When our toy car opens into a robot, the inner side of its right door and fender shows as an arm. We want a robot's forearm with a closed fist there. It grips nothing.

It lies on a flat panel with two screw bosses. Take the rear one as datum; the other is 12 mm forward at the same height. Both take 2.3 mm tapping screws. With the car folded, the free depth over the panel is 3.6 mm up to 15 mm forward of the datum, 4.7 mm from there to 19 mm, and 5.3 mm beyond. A link passes 8.5 mm above the line of the bosses. An axle guard comes up to 8.3 mm below it, between 5.6 and 14.4 mm forward of the datum. A wall stands 32.8 mm forward. Expect knocks from furniture and small hands, 200,000 pieces a year.

With 5.3 mm of depth at most, a full fist won't fit. I make a relief 5.1 mm deep at the thumb and about 38 mm long, with cuff, wrist, knuckles and four fingers as separate facets, so that it reads as a hand in shallow light.

ABS moulding gives the facets at no extra cost per piece and takes paint well. All facets lean back toward the panel, so the part leaves a simple two-part mould.

The back is hollowed behind the palm, wrist and forearm to keep thick spots from sinking. The forearm is only 2.5 mm thick, so each screw head is sunk in a 5 mm recess on a 1.3 mm seat and stands less than 1 mm proud. The wrist stays within 7.6 mm below the boss line and so clears the axle guard.

The model, in CadQuery:

```python
"""Right fist, in the car's coordinates: forward is -y, up is +z.

The datum, the rear boss, meets the panel at (-31.7, -138, 35.5); the fist rises from there toward +x.
"""

import math
import cadquery as cq

DRAFT = 1
CLEAR = 2.6
FIST_SCREWS, PANEL_X = [(-138, 35.5), (-150, 35.5)], -31.7


def facets(points):
    """A faceted block over its corners."""
    corners = [cq.Vector(*p) for p in points]
    faces, normals = [], []
    for i, a in enumerate(corners):
        for j, b in enumerate(corners[:i]):
            for c in corners[:j]:
                normal = (b - a).cross(c - a)
                if normal.Length < 1e-6:
                    continue
                normal = normal.normalized()
                heights = [(p - a).dot(normal) for p in corners]
                if max(heights) > 1e-6:
                    if min(heights) < -1e-6:
                        continue  # corners on both sides: not a face
                    normal = normal * -1
                if any((normal - other).Length < 1e-4 for other in normals):
                    continue
                normals.append(normal)
                flat = [p for p, h in zip(corners, heights) if abs(h) < 1e-6]

                def on_outline(p, q):
                    for r in flat:
                        turn = (q - p).cross(r - p).dot(normal)
                        if turn < -1e-6 or (turn < 1e-6 and (r - p).dot(r - q) > 1e-9):
                            return False
                    return True

                edges = [cq.Edge.makeLine(p, q) for p in flat for q in flat if p is not q and on_outline(p, q)]
                faces.append(cq.Face.makeFromWires(cq.Wire.assembleEdges(edges)))
    return cq.Workplane(obj=cq.Solid.makeSolid(cq.Shell.makeShell(faces)))


def armour(points, base=PANEL_X):
    """A faceted block whose corners run back to a base plane with draft."""
    feet = []
    for x, y, z in points:
        spread = abs(x - base) * math.tan(math.radians(DRAFT))
        feet += [(base, y + du * spread, z + dv * spread) for du, dv in ((1, 1), (1, -1), (-1, 1), (-1, -1))]
    return facets(points + feet)


def block(x, y0, y1, z0, z1, edge):
    """A drafted block from the panel up to x, bevelled by edge around its top."""
    y, z, width, height = (y0 + y1) / 2, (z0 + z1) / 2, y1 - y0, z1 - z0
    rise = x - edge - PANEL_X
    spread = rise * math.tan(math.radians(DRAFT))
    bevel = cq.Workplane("YZ", origin=(x - edge, y, z)).rect(width, height).extrude(edge, taper=45)
    return (
        cq.Workplane("YZ", origin=(PANEL_X, y, z))
        .rect(width + 2 * spread, height + 2 * spread)
        .extrude(rise, taper=DRAFT)
        .union(bevel)
    )


def pocket(y0, y1, z0, z1, end, r=0, taper=0):
    """A pocket from just behind the panel face up to end."""
    start = PANEL_X - 0.1
    outline = cq.Sketch().rect(y1 - y0, z1 - z0)
    if r:
        outline = outline.vertices().fillet(r)
    return (
        cq.Workplane("YZ", origin=(start, (y0 + y1) / 2, (z0 + z1) / 2))
        .placeSketch(outline)
        .extrude(end - start, taper=taper)
    )


# forearm, cuff and wrist
fist = (
    block(-29.2, -146.6, -131, 28.6, 40.6, 0.6)
    .union(block(-28.7, -133.6, -131.6, 28.3, 40.9, 0.4))
    .union(block(-28.7, -158.5, -145, 28, 41.6, 0.7))
)

# palm and knuckles
fist = fist.union(block(-27.3, -163, -157.6, 27.2, 42.4, 1)).union(block(-27.6, -168.8, -164.6, 26.9, 42.5, 1.2))

for z in (28.6, 39.2):  # ribs of the wrist
    fist = fist.union(block(-28.1, -157.2, -153.2, z, z + 1.8, 0.3))

for k in range(4):  # fingers
    profile = ((-27.7, -161.6), (-26.9, -163.2), (-26.9, -164.6), (-27.8, -166.2))
    fist = fist.union(armour([(x, y, 28.2 + 3.3 * k + z) for x, y in profile for z in (0, 2.8)]))

# thumb
thumb = []
for x, grow in ((-26.6, 0), (-27.2, 0.6)):
    thumb += [
        (x, -158.8 + grow, 41.2 + grow),
        (x, -160.6 - grow, 41.2 + grow),
        (x, -159.2 + grow, 35.6 - grow),
        (x, -160.6 - grow, 35.6 - grow),
    ]
fist = fist.union(armour(thumb, -28.4))

fist = (
    fist.cut(pocket(-167.2, -159.4, 29.4, 40, -29.4, r=1, taper=2))
    .cut(pocket(-157.4, -154, 29.8, 40, -30))
    .cut(pocket(-145, -134, 29.8, 31.6, -30.4))
)

# screw holes, with the heads seated 1.3 above the panel
result = (
    fist.copyWorkplane(cq.Workplane("YZ", origin=(-27, 0, 0)))
    .pushPoints(FIST_SCREWS)
    .cboreHole(CLEAR, 5, -27 - (PANEL_X + 1.3))
)
```
